Behind a motor's angle sensor a nut and the shaft's tail turn at up to 6,000 rpm, and loose leads lie all round them. A guard must keep the two apart. Heights run outward from the face of the sensor's cup.

- The sensor's fixed body is 49 mm across and 12.5 mm high. At its foot is a step, 52.4 mm across and 0.5 mm high.
- The nut is 20.8 mm across its corners; the shaft's tail ends at 28 mm.
- The motor's cover lies at 33 mm over the middle.
- Three M3 threads on a 60 mm circle, at 60, 180 and 300 degrees, are for this piece.
- Three clamps, 10.5 mm across, sit on the same circle midway between; with their screws they are 6 mm high. The sensor's leads leave its side near 150 degrees, 4 mm up.
- Warm, dry air. 4,000 a year.

The guard follows what it covers: a short skirt round the sensor's body, then a cone that closes to 28 mm across at the top. It is 31 mm high with a 1.5 mm wall. That leaves 1.5 mm over the shaft's tail and 2 mm under the cover. The sloping side also pushes leads outward.

A full skirt would land on the clamps and trap the sensor's leads. I cut it back by 9 mm between three legs, each 10 mm wide. The clamps, their screws and the leads then have open gaps, and the clamps can be seen with the guard on.

Each leg ends in a foot 2 mm thick with a 3.4 mm hole. A shallow relief inside clears the sensor's step. The feet are 10 mm wide, like the legs: beside feet of 8 mm, the relief would thin the legs' bottom corners to fins of 0.1 mm, which the plastic won't fill cleanly.

PA6-GF30 insulates and stays stiff when warm. The cup shape draws straight off a core, with draft on skirt and legs, so a simple two-part mould without slides makes it.

The part in CadQuery (millimetres):

```python
"""Resolver shield. A cone on three legs, which keeps the leads off the turning nut.
Its feet stand on the cup's face at z = 0, and it rises toward -z."""

import math
import cadquery as cq

DRAFT = 1.5
M3_CLEAR = 3.4
CUP_PCD = 60
RESOLVER_D = 52.4
HOOD_WALL, HOOD_D, HOOD_TOP_D, HOOD_SKIRT, HOOD_H, HOOD_LEG = 1.5, 53.6, 28, 16, 31, (10, 9)


def polar(radius, angle):
    return radius * math.cos(math.radians(angle)), radius * math.sin(math.radians(angle))


def lean(height, angle):
    """What a diameter gains over that height of draft."""
    return 2 * height * math.tan(math.radians(angle))


def revolved(*corners):
    """A round piece, from the corners (diameter, z) of its half section."""
    points = [(d / 2, z) for d, z in corners]
    return cq.Workplane("XZ").polyline(points).close().revolve(360, (0, 0, 0), (0, 1, 0))


HOOD_HOLES = [polar(CUP_PCD / 2, 60 + 120 * k) for k in range(3)]


def hood_body(inset):
    shoulder = HOOD_D - lean(HOOD_SKIRT, DRAFT)
    body = revolved((0, 0), (HOOD_D - 2 * inset, 0), (shoulder - 2 * inset, 0.4 * inset - HOOD_SKIRT),
                    (HOOD_TOP_D - 0.8 * inset, inset - HOOD_H), (0, inset - HOOD_H))
    return body.edges("%CIRCLE and (not >Z)").fillet(3 - inset)


leg_w, leg_h = HOOD_LEG
leg_root = leg_w + lean(leg_h, 2 * DRAFT)

# The skirt is cut back between the legs
leg = (
    cq.Workplane("YZ")
    .polyline([(-leg_w / 2, 0), (leg_w / 2, 0), (leg_root / 2, -leg_h), (-leg_root / 2, -leg_h)])
    .close()
    .extrude(HOOD_D / 2 + 3)
)
gaps = cq.Workplane("XY").circle(HOOD_D / 2 + 2).extrude(-leg_h)
for angle in (60, 180, 300):
    gaps = gaps.cut(leg.rotate((0, 0, 0), (0, 0, 1), angle))

feet = (
    cq.Workplane("XY")
    .polarArray(CUP_PCD / 2 - 3, 60, 360, 3)
    .slot2D(6 + leg_w, leg_w)  # as wide as the leg, whose corners the relief would else thin to fins
    .extrude(-HOOD_WALL - 0.5, taper=DRAFT)
)
relief = revolved((0, 0), (RESOLVER_D + 1, 0), (RESOLVER_D + 0.6, -0.9), (0, -0.9))  # clears the resolver's step
holes = cq.Workplane("XY").pushPoints(HOOD_HOLES).circle(M3_CLEAR / 2).extrude(3, both=True)

hood = (
    hood_body(0)
    .cut(gaps)
    .union(feet)
    .cut(hood_body(HOOD_WALL))
    .cut(relief)
    .cut(holes)
)

result = hood
```
